Design the turning core of a reversible 3/8 in ratchet: 202 N m at proof, from pawl to socket. Datum: head centre, z toward the selector dial, y toward the pawl.

- Socket: fits a driving square of 9.44 to 9.53, z = −11 to −22. A 4.5 ball at z = −16.5 stands 0.75 out on +y, held by a pressed bush, 5.6 across and 2.5 long.
- Release pin: 3.4 in diameter on the axis; its button's underside moves from z = 10.8 to 8.5. Its spring is 4.7 across, 11.8 long at rest.
- Outer ring: tooth tips at radius 10, z = −5 to 4.5; 21.6 recesses beyond. A loose cover, 1.6 thick with a 17 bore, fills the lower one.
- Pawl: 9.2 high from z = −4.8, back at y = 3.2, pressing with 27 kN.
- Dial: 7.1 bore, underside z = 6, turns ±14 degrees; prongs reach z = 4.7. A snap ring for a 7 shaft, 0.7 thick, lies on the floor of its well at z = 7.3 and holds it down. A sprung 3 mm ball at y = −7.2 indexes it.

It must come out for cleaning. 20,000 a year.

Journals, dial, pin and square share one axis, so the body is a forged stem of 42CrMo4 with both journals turned in one chucking. It is hardened through to 52 HRC and blackened.

The 21.5 flange runs in the upper recess and the 16.9 journal in the cover. A groove below the cover takes a spiral retaining ring, so the head opens from the square's side. The hub is 19.7, clear of the teeth by 0.15.

The pawl's seat is milled from the side, with 0.5 corner radii and 9.3 of height for a 9.2 pawl. A 13.2 notch in the flange admits the dial's prongs, and its ends stop the dial.

The dial turns on a 7 mm neck, and the button bottoms on the neck's end at z = 8.5. A 5 mm socket down to z = −1 holds the release spring, over a 3.5 bore for the pin.

The square has a 1 mm radius at its root. At proof torque its skin yields, because the standard fixes its size; it needs proof testing.

CAD program (FreeCAD, mm):

```python
"""Drive body."""

import math

import FreeCAD as App
import Part
from FreeCAD import Vector

ROOT_FILLET = 0.5  # in the loaded corners of hardened pieces
THICK = 13
TEETH_LOW = -5
TEETH_HIGH = 4.5
LEAD_IN = 0.4
SQUARE, SQUARE_L, STEM_D = 9.5, 11, 12.5  # the driving square of ISO 1174, size 10 (3/8 in)
TIP_Z, TIP_D, TIP_CHAMFER, STEM_FILLET = -22, 8.5, 1.2, 1
FLANGE_D, FLANGE_TOP, EDGE = 21.5, 5.9, 0.2  # the upper journal
HUB_D, HUB_LOW = 19.7, -4.4  # clear of the teeth
JOURNAL_D, JOURNAL_END = 16.9, -9.2  # the lower journal stands in the cover
COVER_T = 1.6
END_PLAY = 0.2
GROOVE_D = 16.2
GROOVE_W = 1.1
RETAINER_T = 1
NECK_D, NECK_TOP = 7, 8.5  # the dial turns on it, and the button bottoms on it
CLIP_ID = 6.7
CLIP_T = 0.7
CLIP_GROOVE_W = 0.8
SEAT_Y, SEAT_LOW = 3.2, -4.8  # the pawl slides between this floor and the flange
NOTCH_Y, NOTCH_W = 3.7, 13.2  # in the flange; its ends stop the dial
BORE_D, SOCKET_D, SOCKET_Z = 3.5, 5, -1
BALL_HOLE = 4.6
BUSH_D = 5.5
BUSH_Y = 2.15
WELL_Z = 7.3
DETENT_HOLE = 3.1
DETENT_R = 7.2
DETENT_FLOOR = -2.6
COVER_Z = TEETH_LOW - COVER_T
GROOVE_Z, CLIP_GROOVE_Z = COVER_Z - END_PLAY - RETAINER_T, WELL_Z + CLIP_T - CLIP_GROOVE_W
BALL_Z = TIP_Z + SQUARE_L / 2

X, Y, Z = Vector(1, 0, 0), Vector(0, 1, 0), Vector(0, 0, 1)


def lines(*points):
    """Edges through (x, z) points."""
    return Part.makePolygon([Vector(x, 0, z) for x, z in points]).Edges


def root_below(x, z, r):
    """Fillet between a wall at x and the shoulder above it at z."""
    k = r * (1 - math.sqrt(0.5))
    return [Part.Arc(Vector(x, 0, z - r), Vector(x + k, 0, z - k), Vector(x + r, 0, z)).toShape()]


def root_above(x, z, r):
    """Fillet between a shoulder at z and the wall above it at x."""
    k = r * (1 - math.sqrt(0.5))
    return [Part.Arc(Vector(x + r, 0, z), Vector(x + k, 0, z + k), Vector(x, 0, z + r)).toShape()]


def rounded_box(length, width, height, corner, axis, r):
    """Box with its edges along the axis filleted."""
    box = Part.makeBox(length, width, height, corner)
    edges = [e for e in box.Edges if abs(e.tangentAt(e.FirstParameter).dot(axis)) > 0.9]
    return box.makeFillet(r, edges)


stem, journal, hub, flange, neck = STEM_D / 2, JOURNAL_D / 2, HUB_D / 2, FLANGE_D / 2, NECK_D / 2
profile = (
    lines(
        (BORE_D / 2, TIP_Z),
        (TIP_D / 2, TIP_Z),
        (stem, TIP_Z + TIP_CHAMFER),
        (stem, JOURNAL_END - STEM_FILLET),
    )
    + root_below(stem, JOURNAL_END, STEM_FILLET)
    # the lower journal and the retainer's groove
    + lines(
        (stem + STEM_FILLET, JOURNAL_END),
        (journal - LEAD_IN, JOURNAL_END),
        (journal, JOURNAL_END + LEAD_IN),
        (journal, GROOVE_Z),
        (GROOVE_D / 2, GROOVE_Z),
        (GROOVE_D / 2, GROOVE_Z + GROOVE_W),
        (journal, GROOVE_Z + GROOVE_W),
        (journal, HUB_LOW - ROOT_FILLET),
    )
    + root_below(journal, HUB_LOW, ROOT_FILLET)
    # the hub and the flange
    + lines(
        (journal + ROOT_FILLET, HUB_LOW),
        (hub - EDGE, HUB_LOW),
        (hub, HUB_LOW + EDGE),
        (hub, TEETH_HIGH - ROOT_FILLET),
    )
    + root_below(hub, TEETH_HIGH, ROOT_FILLET)
    + lines(
        (hub + ROOT_FILLET, TEETH_HIGH),
        (flange - EDGE, TEETH_HIGH),
        (flange, TEETH_HIGH + EDGE),
        (flange, FLANGE_TOP),
        (neck + EDGE, FLANGE_TOP),
    )
    + root_above(neck, FLANGE_TOP, EDGE)
    # the neck and the clip's groove
    + lines(
        (neck, FLANGE_TOP + EDGE),
        (neck, CLIP_GROOVE_Z),
        (CLIP_ID / 2, CLIP_GROOVE_Z),
        (CLIP_ID / 2, CLIP_GROOVE_Z + CLIP_GROOVE_W),
        (neck, CLIP_GROOVE_Z + CLIP_GROOVE_W),
        (neck, NECK_TOP - EDGE),
        (neck - EDGE, NECK_TOP),
        # the socket and the bore
        (SOCKET_D / 2, NECK_TOP),
        (SOCKET_D / 2, SOCKET_Z),
        (BORE_D / 2, SOCKET_Z),
        (BORE_D / 2, TIP_Z),
    )
)
body = Part.Face(Part.Wire(profile)).revolve(Vector(0, 0, 0), Z, 360)

# the square
flat = rounded_box(
    STEM_D, 2 * STEM_D, 2 * SQUARE_L, Vector(SQUARE / 2, -STEM_D, TIP_Z - SQUARE_L), Y, STEM_FILLET
)
for angle in (0, 90, 180, 270):
    body = body.cut(flat.rotated(Vector(0, 0, 0), Z, angle))

# the pawl's seat
seat = rounded_box(
    2 * HUB_D, HUB_D, TEETH_HIGH - SEAT_LOW, Vector(-HUB_D, SEAT_Y, SEAT_LOW), X, ROOT_FILLET
)
notch = rounded_box(
    NOTCH_W, HUB_D, THICK, Vector(-NOTCH_W / 2, NOTCH_Y, TEETH_HIGH - 1), Z, ROOT_FILLET
)
detent = Part.makeCylinder(DETENT_HOLE / 2, THICK, Vector(0, -DETENT_R, DETENT_FLOOR))
body = body.cut(seat).cut(notch).cut(detent)

for d, y in ((BALL_HOLE, 0), (BUSH_D, BUSH_Y)):
    body = body.cut(Part.makeCylinder(d / 2, SQUARE, Vector(0, y, BALL_Z), Y))

result = body.removeSplitter()
Part.show(result)
```
